A router's vertical axis stands on this plate: it holds the feet of two guide shafts and the thrust bearings of the lead screw, and hangs from the carriage. Datum: screw axis, plate's underside z = 0; y back.

- Shafts of 10 mm at x = ±25, y = 0, entering the top face by 2 mm, with M4 threads in their ends.
- Two flanged bearings, 13 mm outside, 4 mm wide including a 1 mm flange of 15 mm. They sit back to back, flanges outside, with a spacer between their inner rings.
- Carriage above, from y = 13 to 46, 74 mm wide: M4 threads at x = 0 and ±25, y = 41. Dowels stand 3 mm proud at x = ±32, y = 41.
- The spindle passes at y = −24.
- Work passes underneath, so every millimetre of thickness costs clearance; 8 mm at most.
- Screw thrust: 45 N in a cut, 220 N at a stall.
- 1,500 a year.

Thickness is the contest here. Each bearing sinks 3 mm into the plate, so two need 6 mm. I take 6.5 mm, which leaves 0.5 mm for the spacer.

At a stall, 220 N pulls down 41 mm in front of the screw line. The net section there is 54 mm wide, so stress is 220 × 41 / 384 = 23 MPa. That is modest for 6061, and the plate can stay this thin.

It is milled from flat bar. Shaft seats, bearing bore and dowel holes are all cut from the top in one clamping, because their spacing decides whether the slide binds. The bore is one straight 12.99 mm hole, a press fit for both bearings, so they cannot be out of line. The dowel holes are blind, 3.5 mm deep, and slip over the carriage's pins.

The outline follows the carriage in width and ends at y = −9, well behind the spindle.

The model, in FreeCAD:

```python
"""Z bottom plate."""

import math
import FreeCAD as App
import Part
from FreeCAD import Vector

UP = Vector(0, 0, 1)
DOWN = Vector(0, 0, -1)
SIDES = (-1, 1)
CLEARANCE = {2.5: 2.9, 3: 3.4, 4: 4.5, 5: 5.5, 6: 6.6}
DRILL_POINT = 140
LEAD_IN = 0.4
DOWEL_DRILL = 2.8
REAMER_ROOM = 0.5
DOWEL_SLIP = (3.02, 3.5)
BEARING_SEAT = 12.99  # M7 for F695
Z_BUSH = (10, 19, 55)
SHAFT_SEAT_PLAY = 0.04  # E7 seats for the g6 shafting, which is sold ground
Z_SHAFT_SEAT = 2
X_AXIS_Y = 136
CARRIAGE_W = 74
CARRIAGE_BOTTOM = -46.5
CARRIAGE_HEEL = 20
PLATE_SCREW_X, PLATE_DOWEL_X = (-25, 0, 25), 32
CARRIAGE_BOTTOM_TAPS = [(x, 15, CARRIAGE_BOTTOM) for x in PLATE_SCREW_X]
CARRIAGE_BOTTOM_DOWELS = [(s * PLATE_DOWEL_X, *CARRIAGE_BOTTOM_TAPS[0][1:]) for s in SIDES]
Z_AXIS_Y, Z_SHAFT_SPAN, Z_PLATE_T, Z_PLATE_CORNER = 110, 50, 6.5, 1
Z_OFFSET = X_AXIS_Y - Z_AXIS_Y
Z_SHAFT_X = [s * Z_SHAFT_SPAN / 2 for s in SIDES]
BOTTOM_PLATE_Y = (-9, Z_OFFSET + CARRIAGE_HEEL)
BOTTOM_PLATE_HOLES = [Vector(x, Z_OFFSET + y, Z_PLATE_T) for x, y, _ in CARRIAGE_BOTTOM_TAPS]
BOTTOM_PLATE_DOWELS = [Vector(x, Z_OFFSET + y, Z_PLATE_T) for x, y, _ in CARRIAGE_BOTTOM_DOWELS]


def holes(points, out, d, depth):
    """Plain or flat-bottomed holes; out is the way that their mouths face."""
    return [Part.makeCylinder(d / 2, depth, p, -out) for p in points]


def lead_ins(points, out, d):
    """Conical mouths for bores of diameter d."""
    return [Part.makeCone(d / 2 + LEAD_IN, d / 2, LEAD_IN, p, -out) for p in points]


def seats(points, out, d, depth):
    """Bores with a lead-in at the mouth."""
    return lead_ins(points, out, d) + holes([p - out * LEAD_IN for p in points], out, d, depth - LEAD_IN)


def dowel_holes(points, out, fit):
    """Blind holes, drilled deeper than they are reamed."""
    (d, depth), core, drilled = fit, DOWEL_DRILL / 2, fit[1] + REAMER_ROOM
    point = core / math.tan(math.radians(DRILL_POINT / 2))
    tools = holes(points, out, d, depth)
    tools += holes([p - out * depth for p in points], out, DOWEL_DRILL, REAMER_ROOM)
    tools += [Part.makeCone(core, 0, point, p - out * drilled, -out) for p in points]
    return tools


def z_plate(front, back):
    plate = Part.makeBox(CARRIAGE_W, back - front, Z_PLATE_T, Vector(-CARRIAGE_W / 2, front, 0))
    corners = [e for e in plate.Edges if abs(e.BoundBox.ZLength - Z_PLATE_T) < 1e-3]
    return plate.makeFillet(Z_PLATE_CORNER, corners)


def make_z_bottom_plate():
    shafts = [Vector(x, 0, Z_PLATE_T) for x in Z_SHAFT_X]
    plate = z_plate(*BOTTOM_PLATE_Y)
    plate = plate.cut(seats(shafts, UP, Z_BUSH[0] + SHAFT_SEAT_PLAY, Z_SHAFT_SEAT))
    plate = plate.cut(holes(shafts + BOTTOM_PLATE_HOLES, UP, CLEARANCE[4], Z_PLATE_T))
    plate = plate.cut(dowel_holes(BOTTOM_PLATE_DOWELS, UP, DOWEL_SLIP))
    bearing = seats([Vector(0, 0, Z_PLATE_T)], UP, BEARING_SEAT, Z_PLATE_T - LEAD_IN)
    bearing += lead_ins([Vector(0, 0, 0)], DOWN, BEARING_SEAT)
    return plate.cut(bearing).removeSplitter()


result = make_z_bottom_plate()
Part.show(result)
```
